Four hundred a year of this link join a robot's shoulder to its elbow, on parallel axes 600 mm apart. Both reducer outputs face it 118 mm left of the robot's middle plane: at the shoulder 140 mm across with eight M12 threads on a 96 mm circle, at the elbow 118 mm with six M10 on 92. They pass 1500 and 612 N m. Each reducer sits in a barrel that ends 113 mm left of that plane, 212 mm across at the shoulder and up to 176 at the elbow. In an overrun, buffers 155 mm left of the middle plane strike its front edge 115 mm and its rear edge 225 mm from the shoulder with 22 kN, and one 152 mm left strikes the rear at 480 mm with 10 kN. Another 10 kN buffer waits 109 mm from the elbow axis, only 96 mm left. A base overrun bends the link sideways with 2.6 kN m at mid-length. A 20 mm cable bundle runs inside from axis to axis. The shoulder drive swings it, so weight counts.

A closed hollow beam is light, stiff in twist and hides the cables, so I cast it in A356 round one core. Used as cast, it saves heat treatment but yields at 85 MPa.

At the waist the beam is 159 × 62 mm with 7 mm walls. The sideways 2.6 kN m makes 47 MPa there, and about 60 on the section through a cable port. At the port's very edge it peaks near 140 MPa, so the rim yields locally in a base overrun, though the section as a whole holds. After one, check both port rims for cracks before the robot runs again. The two 50 mm ports lie near the middle of the beam's width, where they cost little against bending in the arm's own plane.

A buffer would dent a 7 mm wall, so the beam is solid from side to side at each of the three strike places. A gusseted finger on the elbow hub reaches over to the fourth buffer.

Each hub has a pilot seat for its reducer and a wide mouth outside, through which the screws go in. Their seats leave room for heavy washers: 40 kN on a 30 mm washer presses 71 MPa.

The model, in build123d:

```python
"""Upper arm. x runs from the shoulder axis to the elbow axis, y to the link's front; z is 0 on the robot's middle plane and negative to its left."""

import math
from dataclasses import dataclass
from functools import cache
from build123d import *

PITCH = {3: 0.5, 4: 0.7, 5: 0.8, 6: 1, 8: 1.25, 10: 1.5, 12: 1.75}
CLEARANCE = {3: 3.4, 4: 4.5, 5: 5.5, 6: 6.6, 8: 9, 10: 11, 12: 13.5}
STOCK = 3
DRAFT, COVER_DRAFT, BLEND = 1.2, 2, 4  # cast walls lean off the parting
LEAD = 0.6  # lead-in chamfer of seats and spigots
WASHER = {10: (10.5, 25, 4), 12: (13, 30, 6)}  # DIN 7349: at 28 and 40 kN a screw they press 71 MPa into the arm, which yields at 85 as cast


def ring(pcd, count, start=0):
    return tuple(polar(pcd / 2, start + 360 * k / count) for k in range(count))


def polar(radius, angle):
    return radius * math.cos(math.radians(angle)), radius * math.sin(math.radians(angle))


def grid(xs, ys):
    return tuple((x, y) for x in xs for y in ys)


@dataclass(frozen=True)
class Bolts:
    """Cap screws along z at the spots: their thread starts at the level "face", and their heads bear "grip" further on, toward "way"."""
    d: int
    length: int
    spots: tuple
    face: float
    grip: float
    way: int = 1
    through: float = 0  # thickness of a wall that is tapped right through

    @property
    def head(self):
        return self.face + self.way * self.grip

    @property
    def depth(self):
        return self.through or self.length - self.grip + math.ceil(1.5 * PITCH[self.d])

    @property
    def drilled(self):
        return self.through or self.depth + 2 * PITCH[self.d]


@dataclass(frozen=True)
class Dowel:
    """A pin along z that stands half its length to each side of the level "face". A diamond pin's head enters a hole of "head" across."""
    d: int
    length: int
    spot: tuple
    face: float
    head: int = 0


@dataclass(frozen=True)
class Seal:
    """An O-ring in a recess under the level "face"; what is bolted on from the side "way" squeezes it by a fifth."""
    bore: int
    cord: float
    face: float
    way: int = 1
    spot: tuple = (0, 0)

    @property
    def recess(self):
        return self.bore + 2 * self.cord + 1

    @property
    def floor(self):
        return self.face - self.way * 0.8 * self.cord


@dataclass(frozen=True)
class Notch:
    """A round-ended notch in a rim, which runs from the level "face" toward "way"."""
    radius: float
    angle: float
    face: float
    way: int
    width: int = 6
    length: int = 6


@dataclass(frozen=True)
class Reducer:
    """Catalogue sizes of a reducer. Levels run along z from the output's face, past the case's nose and its flange, to its tail."""
    output_d: int
    nose_d: int
    flange_d: int
    tail_d: int
    input_d: int
    output: float
    nose: float
    front: float
    back: float
    tail: float
    ratio: int
    grams: int


ARM_LENGTH, ARM_LEAN = 600, 41.5
ARM_TIP = Plane((ARM_LENGTH, 0, 0))
J2 = Reducer(140, 160, 189, 160, 30, -118, -110, -102, -80, -44, 171, 9300)  # RV-80N frame, 784 N m rated
J3 = Reducer(118, 136, 159, 136, 30, -118, -110, -104, -86, -52.5, 164, 6300)  # RV-42N frame, 412 N m rated
GREASE_D = 10
HUB_PORT = (0, 31)
CLIP_WALL = 2.5
CLIP_EAR = 2
CLIP_NECK = 7
BOSS_D = 18
ARM_CLIP = 20
ARM_RUN = (-30, -152)


def rise(clip):
    """From a clip's seat to the middle of its bundle."""
    return clip / 2 + CLIP_WALL


TOOLING_D = 8
BARREL_END = -113
HUB_FACE, HUB_PARTING, HUB_WEB, HUB_EDGE, LIGHT_WALL = -114, -152, -134, 12, 7
SHOULDER_HUB, ELBOW_HUB = (108, -215, 150), (89, -192, 120)  # radius, outer face, and the mouth
BEAM_INNER, BEAM_EDGE = -122, 13
BEAM_ROWS = ((15, 102, -93, -210), (110, 92, -92, -200), (210, 72, -94, -187), (310, 65, -94, -184), (410, 75, -90, -187), (500, 88, -81, -189), (590, 85, -77, -189))  # along, front, rear, outer face
PORTS, PORT_D, PLUG_D, PLUG_HEAD = ((176, -4), (393, -10)), 50, 56, 2
ARM_TOOLING, TOOLING_PAD, TOOLING_FACE = tuple((x + side * 16, y) for x, y in PORTS for side in (-1, 1)), (56, 24, 10), -195  # on two pads opposite the ports
HUB_COVER = 4
HUB_COVER_LAP = 13
STRIKERS, STRIKER_RAMP = ((115, 30, 65), (225, 30, -68), (480, 22, -62)), 30
J3_RANGE = (-145, 25)
OVERRUN = 3
FINGER_R, FINGER_THICK, FINGER_ROOT, FINGER_TIP, FINGER_GUSSET = (93, 126), 36, -172, -81, 24
FINGER = Plane(Location(ARM_TIP) * Rot(Z=J3_RANGE[1] + OVERRUN - 90 + ARM_LEAN))
J2_ZERO = 250
J3_ZERO = 270
J2_NOTCHES = Notch(105.5, J2_ZERO, BARREL_END, 1), Notch(105.5, J2_ZERO - 90 + ARM_LEAN, HUB_FACE, -1)
J3_NOTCHES = Notch(86, J3_ZERO, BARREL_END, 1), Notch(86, J3_ZERO - 90 + ARM_LEAN, HUB_FACE, -1)
ARM_CLIP_BOLTS = Bolts(5, 10, grid([x for x, _ in PORTS], (ARM_RUN[0] + rise(ARM_CLIP) + CLIP_NECK,)), ARM_RUN[1] - rise(ARM_CLIP), CLIP_EAR)
ARM_EARTH_BOLTS = Bolts(5, 8, grid((-26, ARM_LENGTH + 26), (0,)), HUB_WEB, 1, -1)
J2_OUT_BOLTS = Bolts(12, 40, ring(96, 8, 22.5), J2.output, J2.output - HUB_WEB + WASHER[12][2], -1)
J3_OUT_BOLTS = Bolts(10, 35, ring(92, 6), J3.output, J3.output - HUB_WEB + WASHER[10][2], -1)
SHOULDER_COVER_BOLTS = Bolts(5, 12, ring(SHOULDER_HUB[2] + 14, 6), SHOULDER_HUB[1], HUB_COVER, -1)
ELBOW_COVER_BOLTS = Bolts(5, 12, ring(ELBOW_HUB[2] + 14, 6), ELBOW_HUB[1], HUB_COVER, -1)
J2_DOWEL = Dowel(8, 16, polar(48, 0), J2.output, 10)
J3_DOWEL = Dowel(6, 16, polar(46, 30), J3.output, 8)
HUB_SEAL = Seal(72, 2, J2.output)
CUT = Mode.SUBTRACT
UP = (Align.CENTER, Align.CENTER, Align.MIN)


def slope(height, angle=DRAFT):
    return abs(height) * math.tan(math.radians(angle))


def discs(d, a, b, spots=((0, 0),), on=Plane.XY, mode=Mode.ADD):
    """Cylinders from level a to level b of a plane."""
    with Locations(*[Location(on) * Pos(x, y, min(a, b)) for x, y in spots]):
        Cylinder(d / 2, abs(b - a), align=UP, mode=mode)


def lay(sketch, level=0, on=Plane.XY):
    return sketch.moved(Location(on) * Pos(0, 0, level))


def prism(sketch, a, b, on=Plane.XY, taper=0, mode=Mode.ADD):
    """A sketch extruded from level a to level b; it narrows toward b."""
    extrude(lay(sketch, a, on), amount=abs(b - a), dir=on.z_dir * math.copysign(1, b - a), taper=taper, mode=mode)


def outline(points):
    """A polygon; a third number rounds that corner."""
    with BuildSketch() as sketch:
        corners = [p[:2] for p in points]
        if sum(a[0] * b[1] - a[1] * b[0] for a, b in zip(corners, corners[1:] + corners[:1])) < 0:
            corners.reverse()
        Polygon(*corners, align=None)
        for x, y, radius in (p for p in points if len(p) > 2):
            fillet(sketch.vertices().sort_by_distance((x, y, 0))[0], radius)
    return sketch.sketch


def rounded(width, height, radius, at=(0, 0)):
    with BuildSketch() as sketch, Locations(at):
        RectangleRounded(width, height, radius)
    return sketch.sketch


def spin(section, on=Plane.XY, mode=Mode.ADD):
    """A section of (radius, level) points, revolved about the plane's normal."""
    revolve(outline(section).moved(Location(on) * Location(Plane.XZ)), Axis(on.origin, on.z_dir), mode=mode)


def seat(d, mouth, floor, on=Plane.XY, at=(0, 0), lead=LEAD):
    """A bore with its lead-in."""
    way = math.copysign(lead, floor - mouth)
    section = [(0, mouth), (d / 2 + lead, mouth), (d / 2, mouth + way), (d / 2, floor), (0, floor)]
    spin(section, Plane(Location(on) * Pos(*at)), CUT)


def recess(seal, on=Plane.XY):
    discs(seal.recess, seal.face, seal.floor, (seal.spot,), on, CUT)


def holes(bolts, on=Plane.XY, a=None, b=None):
    discs(CLEARANCE[bolts.d], bolts.face if a is None else a, bolts.head if b is None else b, bolts.spots, on, CUT)


def threads(bolts, on=Plane.XY):
    discs(bolts.d, bolts.face, bolts.face - bolts.way * bolts.depth, bolts.spots, on, CUT)
    if not bolts.through:
        discs(bolts.d - PITCH[bolts.d], bolts.face, bolts.face - bolts.way * bolts.drilled, bolts.spots, on, CUT)


def pin_hole(dowel, way, on=Plane.XY):
    discs(dowel.d, dowel.face, dowel.face + way * (dowel.length / 2 + 1), (dowel.spot,), on, CUT)


def notch(mark, on=Plane.XY):
    slot = rounded(4 * mark.width, mark.width, mark.width / 2 - 0.01, (mark.radius + 1.5 * mark.width, 0))
    prism(slot.moved(Rot(Z=mark.angle)), mark.face - mark.way, mark.face + mark.way * mark.length, on, mode=CUT)


HUBS = ((Plane.XY, SHOULDER_HUB, J2, J2_OUT_BOLTS, J2_DOWEL, SHOULDER_COVER_BOLTS), (ARM_TIP, ELBOW_HUB, J3, J3_OUT_BOLTS, J3_DOWEL, ELBOW_COVER_BOLTS))


def washer_seat(bolts):
    return 2 * math.hypot(*bolts.spots[0]) + WASHER[bolts.d][1] + 2


def beam_section(along, front, rear, outer, wall):
    """The beam's section: a rounded box whose front and rear lean in from the parting."""
    inner, outer, front, rear, edge = BEAM_INNER - wall, outer + wall, front - wall, rear + wall, BEAM_EDGE - wall
    near, far = slope(inner - HUB_PARTING, COVER_DRAFT), slope(outer - HUB_PARTING, COVER_DRAFT)
    points = [(front, HUB_PARTING), (front - near, inner, edge), (rear + near, inner, edge), (rear, HUB_PARTING), (rear + far, outer, edge), (front - far, outer, edge)]
    return lay(outline(points), along, Plane.YZ)


def stop_finger():
    """It stands on the elbow hub and reaches over the barrel; the buffer strikes its side y = 0."""
    (inner, outer), hub, link = FINGER_R, ELBOW_HUB[0] - LIGHT_WALL, HUB_FACE - 1
    with BuildPart() as part:
        for end in (FINGER_ROOT, FINGER_TIP):
            prism(rounded(2 * outer, FINGER_THICK, 3, (outer, FINGER_THICK / 2 - slope(FINGER_TIP - HUB_PARTING) / 2)), HUB_PARTING, end, FINGER, DRAFT)
        gussets = outline([(hub / 2, -2 * FINGER_GUSSET), (outer, 2), (outer, FINGER_THICK - 4), (hub / 2, FINGER_THICK + FINGER_GUSSET / 2)])
        for end in (FINGER_ROOT, link - 3):
            prism(gussets, HUB_PARTING, end, FINGER, DRAFT)
        spin([(hub, link), (inner, link, 3), (inner + slope(FINGER_TIP - link), FINGER_TIP, 3), (outer, FINGER_TIP, 3), (outer + slope(FINGER_TIP - HUB_PARTING), HUB_PARTING),
              (outer - 12, FINGER_ROOT, 8), (hub, FINGER_ROOT)], FINGER, Mode.INTERSECT)
    return part.part


@cache
def arm_outside():
    with BuildPart() as part:
        loft([beam_section(*row, 0) for row in BEAM_ROWS])
        for on, (radius, outer, mouth), *_ in HUBS:
            seat_r, face = mouth / 2 + HUB_COVER_LAP + 1, HUB_FACE + STOCK
            spin([(0, face), (radius - slope(face - HUB_PARTING), face), (radius, HUB_PARTING), (radius - slope(outer - HUB_PARTING), outer + 1, HUB_EDGE),
                  (seat_r + 1, outer + 1), (seat_r, outer - STOCK), (0, outer - STOCK)], on)
            fillet(part.edges(Select.NEW), BLEND - 1)
        for port in PORTS:
            prism(rounded(*TOOLING_PAD, port), TOOLING_FACE + 2 * LIGHT_WALL, TOOLING_FACE, taper=COVER_DRAFT)
        add(stop_finger())
    return part.part


@cache
def arm_room():
    # The hollow of beam and hubs
    with BuildPart() as part:
        loft([beam_section(*row, LIGHT_WALL) for row in BEAM_ROWS])
        for along, half, face in STRIKERS:
            wall, foot = face + math.copysign(2 * STRIKER_RAMP, face), half + 2 * STRIKER_RAMP
            prism(outline([(along - foot, wall), (along - half, face, 10), (along + half, face, 10), (along + foot, wall)]), HUB_FACE, SHOULDER_HUB[1], mode=CUT)
        for on, (radius, outer, mouth), unit, bolts, *_ in HUBS:
            inner, pad, web = radius - LIGHT_WALL - 1, washer_seat(bolts) / 2 - 1, HUB_FACE - 13 - 6 * (unit is J3)
            discs(2 * inner - 8, HUB_FACE, outer - STOCK, on=on, mode=CUT)
            spin([(0, HUB_WEB - STOCK), (pad, HUB_WEB - STOCK), (pad + 2, web, 3), (inner, web, 5), (inner, outer + 14, 6), (mouth / 2 - STOCK, outer + 14),
                  (mouth / 2 - STOCK, outer - STOCK), (0, outer - STOCK)], on)
        discs(PORT_D - 2 * STOCK, BEAM_INNER, HUB_PARTING, PORTS)
        discs(BOSS_D, ARM_CLIP_BOLTS.face + STOCK, SHOULDER_HUB[1], ARM_CLIP_BOLTS.spots, mode=CUT)
    return part.part


with BuildPart() as part:
    add(arm_outside())
    add(arm_room(), mode=CUT)
    for on, (radius, outer, mouth), unit, bolts, dowel, cover_bolts in HUBS:
        discs(2 * radius, HUB_FACE, HUB_FACE + STOCK, on=on, mode=CUT)
        discs(2 * radius, outer, outer - STOCK, on=on, mode=CUT)
        discs(washer_seat(bolts), HUB_WEB, HUB_WEB - STOCK, on=on, mode=CUT)
        seat(unit.output_d, HUB_FACE, unit.output, on)
        recess(HUB_SEAL, on)
        seat(mouth, outer, outer + 14, on)
        discs(GREASE_D, unit.output, HUB_WEB, (HUB_PORT,), on, CUT)
        holes(bolts, on)
        pin_hole(dowel, -1, on)
        threads(cover_bolts, on)
    discs(PORT_D, BEAM_INNER, BEAM_INNER - LIGHT_WALL - 1, PORTS, mode=CUT)
    discs(PLUG_D + 2, BEAM_INNER + 1, BEAM_INNER - PLUG_HEAD, PORTS, mode=CUT)
    discs(BOSS_D + 2, ARM_CLIP_BOLTS.face, ARM_CLIP_BOLTS.face + STOCK, ARM_CLIP_BOLTS.spots, mode=CUT)
    discs(TOOLING_D, TOOLING_FACE, HUB_PARTING, ARM_TOOLING, mode=CUT)
    threads(ARM_CLIP_BOLTS)
    threads(ARM_EARTH_BOLTS)
    notch(J2_NOTCHES[1])
    notch(J3_NOTCHES[1], ARM_TIP)

result = part.part
```
